A drone's motor stands on four posts, and this plate carries them across the top or bottom of an open box. From the motor axis, M3 screws hold the posts at ±17 mm in both directions. The plate is held by M3 screws into the box's end walls, 56 mm inboard and 57 mm outboard, 21 mm to either side. A plug of 19 × 8 mm, its long side across the arm, rises through it 32 mm inboard and 13.5 mm to one side, and air must reach the motor's centre. The rotor pulls with 100 N and rocks the posts with up to 5 N m at up to 157 Hz. Outdoor use; 240 a year.

Rocking at blade frequency makes this a stiffness and fatigue problem, so I use 4 mm 6061-T6 and keep the two spans between posts and end walls as whole as possible. The only opening in them is a 12 × 21 mm window for the plug. The 36 mm air hole lies between the posts.

At the post line about 40 mm of width remains beside the air hole and screw holes. Thrust brings 50 N × 39 mm there, and 5 N m of rocking adds 44 N × 39 mm. Together they give 34 MPa. Resonance can raise that, so a vibration test must confirm it.

The plate is 122 × 59 mm and covers the box's walls. It is laser-cut, its screw holes are drilled to 3.4 mm, and it is tumbled to take off sharp edges and then anodised.

The part in FreeCAD (millimetres):

```python
"""Mount deck. Its two spans carry the rotor's rocking moment to the end walls, so only the phase plug passes through them."""

import FreeCAD as App
import Part
from FreeCAD import Vector

PANEL_T = 2
CLEAR = {3: 3.4, 4: 4.5, 5: 5.5}
MOUNT_L = 122
MOUNT_W = 55
DECK_T = 4
FLANGE_T = 10
END_T = 8
DECK_SCREW_Y = 21
DECK_BORE, DECK_WINDOW = 36, (12, 21, 4)  # the vent under the motor, and the way for the phase plug
POST_GRID = 34
ESC_L = 72
ESC_H = 17
PHASE_PLUG = (19, 8, 14, 7)
PHASE_TOWER = 12
PHASE_Y = 14
MOUNT_ENDS = (FLANGE_T / 2 - MOUNT_L / 2, MOUNT_L / 2 - END_T / 2)
SIDES = (-1, 1)


def grid(width, length, x=0, y=0):
    return [(x + i * width / 2, y + j * length / 2) for i in SIDES for j in SIDES]


def holes(points, d):
    return [Part.makeCylinder(d / 2, DECK_T, Vector(x, y, 0)) for x, y in points]


def rounded_plate(x, y, width, length, radius):
    plate = Part.makeBox(width, length, DECK_T, Vector(x - width / 2, y - length / 2, 0))
    corners = [e for e in plate.Edges if e.BoundBox.ZLength > DECK_T / 2]
    return plate.makeFillet(radius, corners)


DECK_HOLES = grid(POST_GRID, POST_GRID) + [(x, side * DECK_SCREW_Y) for x in MOUNT_ENDS for side in SIDES]
PHASE_SOCKET = Vector((PHASE_PLUG[1] - ESC_L) / 2, PHASE_Y, ESC_H / 2 + PHASE_TOWER)

part = rounded_plate(0, 0, MOUNT_L, MOUNT_W + 2 * PANEL_T, 2)
part = part.cut(rounded_plate(PHASE_SOCKET.x, PHASE_Y - MOUNT_W / 2, *DECK_WINDOW))
part = part.cut(holes([(0, 0)], DECK_BORE))
part = part.cut(holes(DECK_HOLES, CLEAR[3]))

result = part
Part.show(result)
```
